- Holds one eye of an air spring in a fork, and lets the eye swing up to about 22° in all. The same pin serves both ends of the spring.
- Fork: two ears, 22 mm apart inside and 40 mm over their outer faces, with 12 mm reamed bores.
- Spring eye: 21.8 mm wide, bore 12 mm.
- Worst load: 4.5 kN across the pin, when the spring is almost fully compressed.
- It must come out with hand tools when the spring is changed.
- Beside the upper fork, the frame leaves 88 mm between its inner faces. Its sides are bored 12 mm in line with the fork, but two plates, 112 mm apart, close these bores from outside. Two M6 screws on each side hold the frame between them.
- Beside the lower fork stands a rubber buffer on each side, 25 mm in diameter, its middle 41 mm from the fork's middle and 11 mm ahead of the pin's axis. It is screwed onto a metal seat that ends 8 mm below that axis.
- Salt spray and sand, with no greasing.
- 100 a year.

At 4.5 kN each of the two shear planes carries 2.25 kN, only 20 MPa on a 12 mm pin. Bending decides. From the middle of an ear to the middle of half the eye is 10 mm, so the moment is 22.5 N m and the stress about 134 MPa. Stainless 316 carries that, and it needs no coating that the swinging eye would rub off.

The pin is turned from bar and ground to 11.96 mm, which leaves 0.04 mm to slide in by hand. It has no head. A 9 mm groove for an E-clip lies 0.3 mm outside each ear, so either end can be freed first, and the grooves stay out of the loaded length. The pin is 50 mm long: that leaves 3.5 mm of metal beyond each groove, and a 0.8 mm chamfer to find the bores.

Neither pin comes out by its clips alone. It must slide 36 mm to leave the eye, and has 31 mm to the plate beside the upper fork and about 5 mm to the buffer beside the lower one. So take the load off the spring and let its air out, unscrew one buffer, take both clips off the lower pin and draw it out over the buffer's seat. A clip left on would catch there, for it reaches 9.25 mm below the axis and the seat's top lies at 8 mm. Then undo the upper frame's four M6 screws, lift it out with the spring, take off both clips and push the upper pin out through the frame's bore. Hand tools do all this, but the head of the buffer's screw is hidden under the lower fork's base plate: if it turns with the buffer, that plate must be unbolted first.

The part in CadQuery (millimetres):

```python
"""Clevis pin."""

import cadquery as cq

PIN_D, PIN_PLAY = 12, 0.04  # all hinge pins
GROOVE_D, GROOVE_W, PIN_END, CLIP_GAP = 9, 1.15, 5, 0.3  # E-clip DIN 6799 9, and its end play
CLEVIS_W = 40

grip = CLEVIS_W
length = CLEVIS_W + 2 * PIN_END

r, a = (PIN_D - PIN_PLAY) / 2, grip / 2 + CLIP_GAP
half = [(r, a), (GROOVE_D / 2, a), (GROOVE_D / 2, a + GROOVE_W), (r, a + GROOVE_W), (r, length / 2 - 0.8), (r - 0.8, length / 2), (0, length / 2)]

result = (
    cq.Workplane("XZ")
    .polyline([*[(x, -z) for x, z in half[::-1]], *half])
    .close()
    .revolve(360, (0, 0, 0), (0, 1, 0))
)
```
